We need the bridge between two bed girders that holds one end bearing of a ball screw and, beside it, the table's end stop. The girders' inner faces are 470 apart. Datum: the middle between them, at the outer face of the bearing block, on the seat's top.

The block is 45 deep and 140 wide. It takes four M10 at x ±57, y −11 and −34, and two 6 mm dowels at x ±64, y −22.5. The stop block takes two M10 at x 98 and 152, y −35.

The screw's axis lies 53 above the seat and pushes along y with up to 6.5 kN. The seat should give less than 0.1 mm at that height. The top must be true after the bed is welded. 96 pieces a year.

The thrust acts 53 above the plate and 65 above its middle, so it twists the bridge with some 420 N m, half to each girder. A bar 100 × 23 twists by about 0.0012 rad between block and girder, which is 0.08 mm at the screw. At 12 thick it would give over five times as much, so twist sets the thickness. In its own plane the bar is far stiffer, under 0.01 mm.

I saw it from S235 flat bar to 470, so that it fits between the girders and is welded to both. Its top is faced only after the bed is welded and straightened, so that both bearings of a screw share one plane. In that setting the six M10 threads are cut and the two dowel holes drilled; these are reamed with the bearing block in place. Outline and hole mouths are broken by 0.5.

The model, in CadQuery:

```python
"""Bed seat. Its edge at y = 0 lies under the outer face of the bearing block. Here z = 0 is the underside; the brief's datum, on the top, is at z = 23."""

import cadquery as cq


def grid(xs, ys):
    return [(x, y) for x in xs for y in ys]


def both(v, about=0):
    return (about - v, about + v)


Y_FRONT, Y_TRAVEL = -2100, 2400  # on the machine: the table's foremost place, and its travel
Y_RAIL_MID = Y_FRONT + Y_TRAVEL / 2
OVERRUN = 70
EDGE_BREAK = 0.5
STOP_BOLTS = grid([30], both(27))
BUFFER_L = 25
BLOCK_T = 45
BLOCK_BOLTS, BLOCK_DOWELS = grid(both(57), (11, 34)), grid(both(64), [BLOCK_T / 2])
CARRIER_T = 50
Y_SPAN = 2770
Y_DRIVE = Y_RAIL_MID + Y_SPAN / 2
GIRDER = (100, 250, 8, 12)
GIRDER_X = 285
SEAT_W = 100
SEAT_T = 23
Y_STOP_X = 125

Y_STOP_GAP = Y_DRIVE - (Y_FRONT + Y_TRAVEL + OVERRUN + CARRIER_T / 2 + BUFFER_L)

result = (
    cq.Workplane("XY", origin=(0, -SEAT_W, 0))
    .box(2 * GIRDER_X - GIRDER[0], SEAT_W, SEAT_T, centered=(True, False, False))
    .faces(">Z")
    .workplane(origin=(0, 0, SEAT_T))
    .pushPoints([(x, z - BLOCK_T) for x, z in BLOCK_BOLTS] + [(Y_STOP_X + y, x - Y_STOP_GAP) for x, y in STOP_BOLTS])
    .hole(10)
    .pushPoints([(x, z - BLOCK_T) for x, z in BLOCK_DOWELS])
    .hole(6)
    .faces("|Z")
    .edges()
    .chamfer(EDGE_BREAK)
)
```
